- Job: tie the two side members of a small robot chassis together and carry the user's deck, which needs fixing points.
- Datum: centre of the underside.
- The side members' flanges are 3 mm thick and support it from 50 to 80 mm either side of centre. Each has four 4.3 mm holes in a 14 mm square, centred at 66.4 mm.
- M4 × 10 screws go in from above into nuts 3.2 mm high under the flanges.
- Gearboxes lie under the end joints, with their tops 8 mm below the datum. The screws mustn't touch them.
- Tyres start 89.5 mm from centre.
- Loads: 49 N at the centre, borne by wheels 118.5 mm out on each side, or 2.0 N·m of bending at the inner screws, 59.4 mm out, as the robot turns.
- Indoors and dry; 3,000 needed a year.

The screws fix the thickness. An M4 × 10 has to pass the bar, a 3 mm flange and a 3.2 mm nut, so the bar can be 3.8 mm at most. At 2 mm the screw tips would touch the gearboxes. Stock 3 mm flat leaves 1 mm there and fills the nut.

I saw 25 × 3 mm 6063-T6 to 160 mm, flush with the outer edges of the side members, then drill and anodise it. It needs no bends.

Two 4.3 mm holes across the width leave 16.4 mm of metal, or 24.6 mm³ of section. The 2.0 N·m makes 80 MPa there, about half the alloy's proof stress. The 49 N load gives 24.5 × 95 / 25.5 = 91 MPa at the deck holes, 95 mm in from the wheels.

Four 4 mm holes, 16 mm apart across the bar and 47 mm along it, take the deck. The hole pattern is symmetrical, so the bar fits either way round.

The model, in build123d:

```python
"""Crossbar."""

from build123d import *

RAIL_T = 3
FRAME_W = 160
BAR_W = 25
BAR_T = 3
LAP_PITCH = 14  # four screws in a square at each lap
FRAME_NUT = (4, 7, 3.2)  # thread, across flats, height
NUT_PLAY = 0.1  # the outer nuts lie with a flat along the web, which keeps them from turning
LAP_INSET = RAIL_T + NUT_PLAY + (FRAME_NUT[1] + LAP_PITCH) / 2  # from the web's outside to the middle of the square
LAP_HOLE = 4.3
DECK_HOLE = 4  # spare holes for the user's deck
DECK_PITCH = (16, 47)
LAP_SQUARE = [(i * LAP_PITCH / 2, j * LAP_PITCH / 2) for i in (-1, 1) for j in (-1, 1)]
LAP_Y = FRAME_W / 2 - LAP_INSET

with BuildPart() as bar:
    with BuildSketch():
        Rectangle(BAR_W, FRAME_W)
        with Locations((0, -LAP_Y), (0, LAP_Y)), Locations(*LAP_SQUARE):
            Circle(LAP_HOLE / 2, mode=Mode.SUBTRACT)
        with GridLocations(*DECK_PITCH, 2, 2):
            Circle(DECK_HOLE / 2, mode=Mode.SUBTRACT)
    extrude(amount=BAR_T)

result = bar.part
```
